A hard chromed rod, 14 mm thick, follows the plunger of a die casting machine and trips two switches. An arm holds its front end; the rest needs a guide on top of the cylinder's head.

In mm, x runs back from the head's front face, y from its middle, z up from its top:

- The rod's axis is at y -95, z 25.
- Its free end travels from x 554 to x 54, at up to 5.3 m/s, and must not leave the guide.
- The switches stand beside it at x 315 and 545, 2.35 from its surface. It must not touch them.
- The head's top is 193 long and reaches to y ±110. It has M8 holes, 20 deep, at (20, -30) and (100, 60).
- A rail runs along the head's side, outside y -110.
- The arm comes back to x -108.

The foundry is hot and dusty. Yearly need: 60.

What matters is how far the rod's free end can wander, since the switches are only 2.35 mm away. The bore is 14.5 mm, which gives 0.5 mm of play for dust and heat, and it is 155 mm long. With the rod drawn back, its end stands 424 mm behind the guide and can stray by 0.25 + 424 x 0.5 / 155 = 1.6 mm. A guide that was 80 mm long and ended at the same place would let it touch.

The guide starts 25 mm ahead of the head. So 79 mm of rod is still inside when the plunger is right out, and the arm keeps 83 mm of clearance.

Ductile iron needs no bush here: its graphite helps the chromed rod slide, and the side load is light. The block is milled from continuous cast bar, and the long bore is gun drilled to keep it straight.

It ends at y -108, clear of the rail. Its screw heads sink 34 mm into the 42 mm block, so short M8x20 screws reach 12 mm into the head.

The model, in OpenSCAD:

```openscad
// Switch rod guide.

$fn = 96;

CLEAR_8 = 9;      // ISO 273
CAP_HEAD_8 = 13;  // head
SIGNAL_D = 14;
HEAD_X = -660;
HEAD_HALF = 110;
SWITCH_ROD_AT = [-95, 135];
ROD_GUIDE_SCREWS = [[-640, -30], [-560, 60]];
eps = 0.01;

module block(xs, ys, zs, r) {
    translate([xs[0], ys[0], zs[0]])
        linear_extrude(zs[1] - zs[0])
            offset(r) offset(delta = -r)
                square([xs[1] - xs[0], ys[1] - ys[0]]);
}

// Hole for an M8 cap screw whose head sinks into the face.
module counterbored(face, back, depth) {
    translate([0, 0, back - eps])
        cylinder(d = CLEAR_8, h = face - back + 2 * eps);
    translate([0, 0, face - depth])
        cylinder(d = CAP_HEAD_8 + 2, h = depth + eps);
}

// Origin: on the head's top, at the middle of its front edge.
module switch_rod_guide() {
    difference() {
        block([-25, 130], [-108, 85], [0, 42], r = 6);

        translate([-25 - eps, SWITCH_ROD_AT[0], SWITCH_ROD_AT[1] - HEAD_HALF])
            rotate([90, 0, 90])
                cylinder(d = SIGNAL_D + 0.5, h = 155 + 2 * eps);

        for (at = ROD_GUIDE_SCREWS)
            translate([at[0] - HEAD_X, at[1], 0])
                counterbored(42, 0, 34);
    }
}

switch_rod_guide();
```
